Two switchgear cubicles, 950 mm deep and set 800 mm apart from middle to middle, each need a left and a right wall that together carry about 150 kg of apparatus and bearers, and in one cubicle also the busbars' insulators on top. The walls stand on 60 mm wide plinth tubes at front and back and meet the front uprights 20 mm behind the front face; the insulators' seats are 1850 mm above the plinth, 362 mm from the cubicle's middle and 190, 390 and 590 mm from its back, with feet 66 mm across and M12 studs that screw into a 12 mm steel strip under the seat. In a short circuit the busbars push an insulator sideways with an estimated 2.7 kN, still to be tested, and 160 walls are needed a year.

I want one piece for all four places, since left and right walls differ only in which way they face. It is a 2 mm S235 sheet, 1850 mm high and 930 mm deep, with a flange folded inward at top and bottom.

The insulators set the flange. The wall's outer face lies 399 mm from the cubicle's middle, 1 mm inside the boundary with the next cubicle, so the studs come 399 - 362 = 37 mm in. A 66 mm foot then covers 4 to 70 mm. The bend ends at 4 mm and the flange at 70 mm, so the whole foot sits on flat steel. The lower flange is equally wide and rests across the plinth tubes.

Three 13 mm holes would serve one hand. I cut six, symmetrical about the middle of the depth, so that a wall turned round fits the other side.

Laser and press brake suit 160 a year without tooling.

The model, in OpenSCAD:

```openscad
// Relay cubicle side. Its outer face lies on x = 0, the middle of its depth on y = 0 and its underside on z = 0.
// The cubicle's middle is at x = 399; its back is at y = 465 for a left wall and at y = -465 for a right one.

$fn = 96;

SIDES = [-1, 1];
BAR_HOLE = 13;
SHEET = 2;
DOOR_D = 20;
CUBICLE_W = 800;
EDGE = CUBICLE_W / 2 - 1;
RELAY_D = 950;  // depth of the two cubicles
RELAY_SIDE_H = 1850;
BUS_BACK = [590, 390, 190];  // the insulators' studs, from the cubicle's back
BUS_X = 362;
SIDE_FLANGE = 70;
eps = 0.01;

module rounded(size, r) {
    offset(r = r) offset(delta = -r) square(size);
}

// The section of a folded channel: its back stands along y and its legs reach depth along x, bent to an inside radius r.
module channel(width, depth, t = SHEET, r = SHEET) {
    intersection() {
        square([depth, width]);
        difference() {
            rounded([2 * depth, width], r + t);
            translate([t, t]) rounded([2 * depth, width - 2 * t], r);
        }
    }
}

depth = RELAY_D;
high = RELAY_SIDE_H;

difference() {
    rotate([90, 0, 0])
        linear_extrude(depth - DOOR_D, center = true)
            channel(high, SIDE_FLANGE);

    for (back = BUS_BACK, s = SIDES)
        translate([EDGE - BUS_X, s * ((depth - DOOR_D) / 2 - back), high - SHEET - eps])
            cylinder(d = BAR_HOLE, h = SHEET + 2 * eps);
}
```
